A carrier's cargo basket has two welded side frames, and this part is the long bar at the top and at the bottom of each. From the frame's middle, its corner posts have their centre lines 937.5 mm fore and aft, and two middle posts stand at 312.5 mm; all are 25 mm square. The bars' centre lines are 255 mm apart, with wire mesh between them. The lower bar also stands on four feet and on a cross plate at each end, and the upper one carries a latch bush and a gate stop at each end. Cargo that slides sideways on a slope presses a bar with up to 0.9 kN, spread along it. The basket lives outdoors. At four per carrier, 240 a year are needed.

With posts of 25 mm square, a rail of the same section lets all faces lie flush for mesh and welds. I take 25 x 25 x 2 mm S235 tube and saw it to length.

Even if only the corner posts held the rail, 0.9 kN spread over 1,875 mm would bend it by 211 Nm, or about 172 MPa. That is below the 235 MPa yield, so strength does not call for a thicker wall. Two millimetres is also easy to weld without burning through.

Both ends are mitred at 45 degrees in the plane of the frame, 1,875 mm apart on the centre line. The corner post's mitre closes the tube there, so no caps are needed and water stays out. The rail has no holes, so one cut piece serves at top and bottom, on either side.

The model, in build123d:

```python
"""Side rail."""

from math import cos, hypot, radians, tan
from build123d import *

SIDES = (-1, 1)
CLEAR = {3: 3.4, 5: 5.5, 6: 6.6, 8: 9, 10: 11, 12: 13}
RIVET_NUT = {5: (7, 10, 1), 6: (9, 13, 2)}  # hole, flange, and the flange's thickness with its seal
PLATE = 4
SHEET = 3
TUB_Y = 400
WALL_Y = TUB_Y - PLATE
BELLY_Z = 270
DECK_Z = 727
EAVE_Z = DECK_Z - SHEET
FRAME = 40
FRAME_Z = BELLY_Z + PLATE + FRAME
HATCH_X = 20
HATCH_Y = 310
LID_PITCH = 580
LID_SPAN = 550
COAMING_W, COAMING_H, CROSSBAR_W = 40, 25, 60
HATCH_HALF = LID_PITCH + LID_SPAN / 2
LID_XS = [HATCH_X + k * LID_PITCH for k in (1, 0, -1)]
LEDGE_Y = 277
LID_ALONG, LID_ACROSS = (-225, -75, 75, 225), (-255, -85, 85, 255)
TUBE = 25
BASKET_HALF = 950
BASKET_H = 280
GATE_X = BASKET_HALF - TUBE / 2
BAY_H = BASKET_H - 2 * TUBE
GATE_BAY = 410
GATE_Y = GATE_BAY + TUBE
ARCH_X, ARCH_HALF, ARCH_Y, ARCH_Z, ARCH_CORNER, KNEE_Z, SPLAY = -550, 175, 376 - TUBE / 2, 1557, 97, 995, 25
ARCH_FOOT_T = 6
BEAM_Z, LEG_Z = ARCH_Z - TUBE / 2, DECK_Z + ARCH_FOOT_T
SHOULDER_Z = BEAM_Z - ARCH_CORNER
RUNG_Z, RUNG_H, LOW_RUNG_Z, RUNG_L, RUNG_HOLES = 1332, 35, 1155, 2 * ARCH_HALF - TUBE, (-92, -59, 0, 54)
ROOF_T = 2
ROOF_Z = ARCH_Z + ROOF_T
SHELF_TUBE, SHELF_Z, SHELF_HALF, SHELF_YS = 20, 1625, 140, (-366, -110)
SHELF_W = SHELF_YS[1] - SHELF_YS[0] + SHELF_TUBE
SHELF_HOLES = (-80, 0, 80)
HEAD_AT = (-545, -ARCH_Y - TUBE / 2 - 25, LOW_RUNG_Z + 6)
HEAD_HOLES = (-20, 20)


def circles(d, spots, plane=Plane.XY):
    with BuildSketch(plane) as sketch:
        with Locations(*spots):
            Circle(d / 2)
    return sketch.sketch


def stock(length, w, h=None, wall=2, start=(0, 0), end=(0, 0), nuts=(), seats=(), bolts=()):
    """A length of hollow section along x. start, end: mitre and bevel; nuts: (x, y, thread) of the rivet nuts in its top wall;
    seats: where an M5 screw passes the top wall and bears on the bottom one; bolts: where one passes both."""
    return dict(length=length, w=w, h=h or w, wall=wall, r=wall + 1, start=start, end=end, nuts=nuts, seats=seats, bolts=bolts)


ACCESS_D = 10
MITRED, HALF_MITRED = dict(start=(-45, 0), end=(45, 0)), dict(start=(-22.5, 0), end=(22.5, 0))
SAWN = {
    "Cross tube": stock(2 * WALL_Y, FRAME),
    "Rib": stock(EAVE_Z - FRAME_Z, FRAME),
    "Coaming side": stock(2 * HATCH_HALF, COAMING_W, COAMING_H, 3, **MITRED, nuts=[(x - HATCH_X + a, 0, 6) for x in LID_XS for a in LID_ALONG]),
    "Coaming end": stock(2 * HATCH_Y, COAMING_W, COAMING_H, 3, **MITRED, nuts=[(a, 0, 6) for a in LID_ACROSS]),
    "Crossbar": stock(2 * HATCH_Y - COAMING_W - 1, CROSSBAR_W, COAMING_H, 3, nuts=[(a, s * (LID_PITCH - LID_SPAN) / 2, 6) for a in LID_ACROSS for s in SIDES], seats=[s * LEDGE_Y for s in SIDES]),
    "Side rail": stock(2 * GATE_X, TUBE, **MITRED),
    "Gate rail": stock(2 * GATE_Y, TUBE, **MITRED),
    "End post": stock(BASKET_H - TUBE, TUBE, **MITRED),
    "Middle post": stock(BAY_H, TUBE),
    "Arch beam": stock(2 * (ARCH_Y - ARCH_CORNER), TUBE, **HALF_MITRED),
    "Arch corner": stock(hypot(ARCH_CORNER, ARCH_CORNER), TUBE, **HALF_MITRED),
    "Arch upright A": stock(SHOULDER_Z - KNEE_Z, TUBE, start=(0, SPLAY / 2), end=(22.5, 0)),
    "Arch upright B": stock(SHOULDER_Z - KNEE_Z, TUBE, start=(0, -SPLAY / 2), end=(22.5, 0)),
    "Arch leg": stock((KNEE_Z - LEG_Z) / cos(radians(SPLAY)), TUBE, start=(-SPLAY, 0), end=(-SPLAY / 2, 0)),
    "Rung": stock(RUNG_L, RUNG_H, TUBE),
    "Shelf rung": stock(RUNG_L, RUNG_H, TUBE, nuts=[(x, 0, 5) for x in RUNG_HOLES]),
    "Radio rung": stock(RUNG_L, TUBE, seats=[HEAD_AT[0] - ARCH_X + x for x in HEAD_HOLES]),
    "Shelf post": stock(SHELF_Z - SHELF_TUBE - RUNG_Z - RUNG_H / 2, SHELF_TUBE),
    "Shelf stub": stock(SHELF_Z - SHELF_TUBE - ROOF_Z, SHELF_TUBE),
    "Shelf arm": stock(SHELF_W, SHELF_TUBE, bolts=SHELF_HOLES),
    "Shelf tie": stock(2 * SHELF_HALF - SHELF_TUBE, SHELF_TUBE),
}


def sawn(length, w, h, wall, r, start, end, nuts, seats, bolts):
    with BuildPart() as part:
        with BuildSketch(Plane.YZ):
            RectangleRounded(w, h, r)
            RectangleRounded(w - 2 * wall, h - 2 * wall, r - wall, mode=Mode.SUBTRACT)
        extrude(amount=length / 2 + w, both=True)
        for way, (mitre, bevel) in ((-1, start), (1, end)):
            split(bisect_by=Plane((way * length / 2, 0, 0), z_dir=Vector(1, -tan(radians(mitre)), -tan(radians(bevel))) * -way))
        for x, y, d in nuts:
            extrude(circles(RIVET_NUT[d][0], [(x, y)]), h, mode=Mode.SUBTRACT)
        for x in seats:
            extrude(circles(ACCESS_D, [(x, 0)]), h, mode=Mode.SUBTRACT)
            extrude(circles(CLEAR[5], [(x, 0)]), -h, mode=Mode.SUBTRACT)
        for x in bolts:
            extrude(circles(CLEAR[5], [(x, 0)]), h, both=True, mode=Mode.SUBTRACT)
    return part.part


result = sawn(**SAWN['Side rail'])
```
